A ribbon of aluminium foil, 18 mm wide and 0.25 thick, leads RF current of some 22 A from a moving lift to the floor of a vacuum chamber. This part presses the ribbon's foot onto a bare patch of that floor.

Take the line through two M4 threads in the floor, 9 mm apart, as datum. The ribbon runs parallel to it, with its edges 4 and 22 mm to one side. Its foot is 19 mm long, centred on the threads, and widens by a tab that ends 5 mm beyond their line. A wall stands 24 mm from the line, on the ribbon's side.

The ribbon loops back over its own foot, 35 mm up, so a key can come down only beside it. It flexes with every stroke of the lift and is replaced at service. Expect fluorine plasma daily. We need 150 a year.

The foil must touch the floor over its whole width, though both screws stand to one side of it. So the clamp is a plate that covers the entire foot, 19 x 27 mm, with two 4.5 mm holes 5 mm from its edges. It has to carry the screws' pressure across to the ribbon's far edge, 22 mm away. That is why it is 3 mm thick, twelve times the foil.

A flat plate would fail at this. The screws pull 5 mm from the plate's edge, so even a rigid flat plate bears on only 3 x 5 = 15 of its 27 mm. That ends 10 mm past the screws and leaves the outer 12 mm of the ribbon loose. So the plate stays flat only under the screws. Across the ribbon it has a slight, even bow, pressed in after tumbling, that sets its far edge 0.1 mm low. A sharp bend at the line wouldn't do, since the straight part beyond it would touch short of the edge. The screws then pull it flat, and its spring holds that edge down with over 100 N. The stroke that presses the bow also stamps a dot beside the screws. It marks the top, since the plate also fits upside down.

The current passes straight from foil to floor, so the clamp needn't conduct well. That leaves 316L free to be chosen for its resistance to fluorine. The outline is flat and simple: laser cut, with R5 corners round the screws. Tumbling then takes off the sharp edges, which would nick the foil where it flexes.

The part in build123d (millimetres):

```python
"""Return clamp. Origin on the axis of the lift's shaft, level with the clamp's underside at the screws; the line through the threads lies at y = 1, with the ribbon on its +y side."""

from build123d import *

CLEAR = {3: 3.4, 4: 4.5, 5: 5.5, 6: 6.6}
ARM_PAD_D = 46
RETURN_SCREWS = [(-44, 1), (-35, 1)]
RETURN_TAB_R = 5
RETURN_CLAMP_T = 3
RETURN_W = 18  # the ribbon
RETURN_BOW = 0.1  # the far edge lies so much low until the screws pull it flat
RETURN_DOT_AT, RETURN_DOT = (-39.5, -2, RETURN_CLAMP_T), (2, 0.3)  # marks the top: across, deep
ADD, CUT = Mode.ADD, Mode.SUBTRACT


def outline(corners):
    """A polygon; a third number rounds that corner."""
    with BuildSketch() as shape:
        with BuildLine():
            Polyline(*[c[:2] for c in corners], close=True)
        make_face()
        for x, y, r in (c for c in corners if len(c) == 3):
            fillet(shape.vertices().sort_by_distance((x, y, 0))[0], r)
    return shape.sketch


def slab(sketch, z0, z1, mode=ADD, plane=Plane.XY):
    """Extrudes a sketch between two heights over a plane."""
    extrude(plane.offset(z0) * sketch, z1 - z0, dir=plane.z_dir, mode=mode)


def return_foot():
    """The return strap's foot and its clamp; their screws stand beside the loop, where a key reaches them from above."""
    (left, y), (right, _), r, rim = *RETURN_SCREWS, RETURN_TAB_R, ARM_PAD_D / 2
    with BuildSketch() as foot:
        add(outline([(left - r, y - r, r), (right + r, y - r, r), (right + r, rim), (left - r, rim)]))
        with Locations(*RETURN_SCREWS):
            Circle(CLEAR[4] / 2, mode=CUT)
    return foot.sketch


def bowed_side():
    """The clamp seen along x, before it is screwed down: flat under the screws, then evenly bowed across the ribbon."""
    rim, top, low = ARM_PAD_D / 2, RETURN_CLAMP_T, RETURN_BOW
    start = rim - RETURN_W
    with BuildSketch() as side:
        with BuildLine():
            Polyline((start, 0), (-rim, 0), (-rim, top), (start, top))
            TangentArc((start, top), (rim, top - low), tangent=(1, 0))
            Line((rim, top - low), (rim, -low))
            TangentArc((start, 0), (rim, -low), tangent=(1, 0))
        make_face()
    return side.sketch


with BuildPart() as clamp:
    slab(return_foot(), -1, RETURN_CLAMP_T + 1)
    slab(bowed_side(), -2 * ARM_PAD_D, 0, Mode.INTERSECT, Plane.YZ)
    with Locations(RETURN_DOT_AT):
        Cylinder(RETURN_DOT[0] / 2, 2 * RETURN_DOT[1], mode=CUT)

result = clamp.part
```
